The top of a motion platform is a welded six-sided ring with long and short sides in turn. This is a long side. Lengths are from its middle.
- The ring's outer corners lie 518 mm to each side.
- At each end it meets a short side of the same section, at 120° inside the ring.
- A corner plate hangs under each end, on M8 screws at 388 and 450 mm, on a line 35 mm inside the outer face.
- Those screws go into round threaded bosses, 16 mm across and 16 mm long, welded flush into the underside.
- A leg can push sideways with 9 kN, 92 mm below the underside.
- The ring is lifted by the machine, so mass counts.
- Dry halls; 120 pieces a year.

Bending governs. With a tube 50 mm high, the 9 kN acts 117 mm below the middle and makes 1.05 kN m. A stock hollow section 70 x 50 x 5 has a modulus of about 15,300 mm³, so one side taking it all sees 69 MPa. That is comfortable in S235, at far less mass than solid bar.

The 70 mm width also puts the screw line, 35 mm in from the outer face, on the tube's centre line. The ends are sawn 30° off square, half of the ring's 60° turn, so both sides show equal faces to the weld.

A 5 mm wall is thin for an M8 thread under load, hence the bosses. Their 16 mm holes are countersunk to 22 mm. This makes a groove 3 mm deep for the weld, which can then be ground flush for the corner plate, with 2 mm of straight hole left to locate the boss.

CAD program (FreeCAD, mm):

```python
"""Long tube."""

import math
import FreeCAD as App
import Part
from FreeCAD import Vector

TUBE_W = 70
TUBE_H = 50
TUBE_CORNER = 8
TUBE_WALL = 5  # stock hollow section 70 x 50 x 5, EN 10219
BOSS_D = 16
BOSS_GROOVE_D = 22
FRAME_R, FRAME_T, MITRE = 652, 93, 30  # outer ends of a short side
WING_BOLTS = (388, 450)  # from the middle of a long tube


def turned(x, y, angle):
    c, s = math.cos(math.radians(angle)), math.sin(math.radians(angle))
    return x * c - y * s, x * s + y * c


def both_sides(points):
    """Points and their mirror images across the tube's middle."""
    return [*points, *((x, -y) for x, y in reversed(points) if y)]


def rounded_bar(width, height, length, radius):
    """Bar along Y, centred on the origin, with its long edges rounded."""
    bar = Part.makeBox(width, length, height, Vector(-width / 2, -length / 2, -height / 2))
    long_edges = [e for e in bar.Edges if abs(e.CenterOfMass.y) < 1e-6]
    return bar.makeFillet(radius, long_edges)


LONG_HALF = -turned(FRAME_R, FRAME_T, -60)[1]
LONG_HOLES = both_sides([(0, y) for y in WING_BOLTS])

# hollow section, over-long until the mitres are cut
length = 2 * (LONG_HALF + TUBE_W)
tube = rounded_bar(TUBE_W, TUBE_H, length, TUBE_CORNER)
tube = tube.cut(rounded_bar(TUBE_W - 2 * TUBE_WALL, TUBE_H - 2 * TUBE_WALL, length, TUBE_CORNER - TUBE_WALL))

# mitred ends, full length on the +X side
slope = math.tan(math.radians(MITRE))
y_short = LONG_HALF - 1.5 * TUBE_W * slope  # at x = -TUBE_W
y_long = LONG_HALF + 0.5 * TUBE_W * slope  # at x = TUBE_W
outline = Part.makePolygon([
    Vector(-TUBE_W, -y_short, -TUBE_H),
    Vector(TUBE_W, -y_long, -TUBE_H),
    Vector(TUBE_W, y_long, -TUBE_H),
    Vector(-TUBE_W, y_short, -TUBE_H),
    Vector(-TUBE_W, -y_short, -TUBE_H),
])
tube = tube.common(Part.Face(outline).extrude(Vector(0, 0, 2 * TUBE_H)))

# countersunk holes through the bottom wall
sink_depth = (BOSS_GROOVE_D - BOSS_D) / 2  # 90 degree countersink
for x, y in LONG_HOLES:
    base = Vector(x, y, -TUBE_H / 2)
    tube = tube.cut(Part.makeCylinder(BOSS_D / 2, TUBE_WALL + 1, base))
    tube = tube.cut(Part.makeCone(BOSS_GROOVE_D / 2, BOSS_D / 2, sink_depth, base))
# no vent here: the closed ring breathes through vents in its short sides while it is welded

result = tube.removeSplitter()
Part.show(result)
```
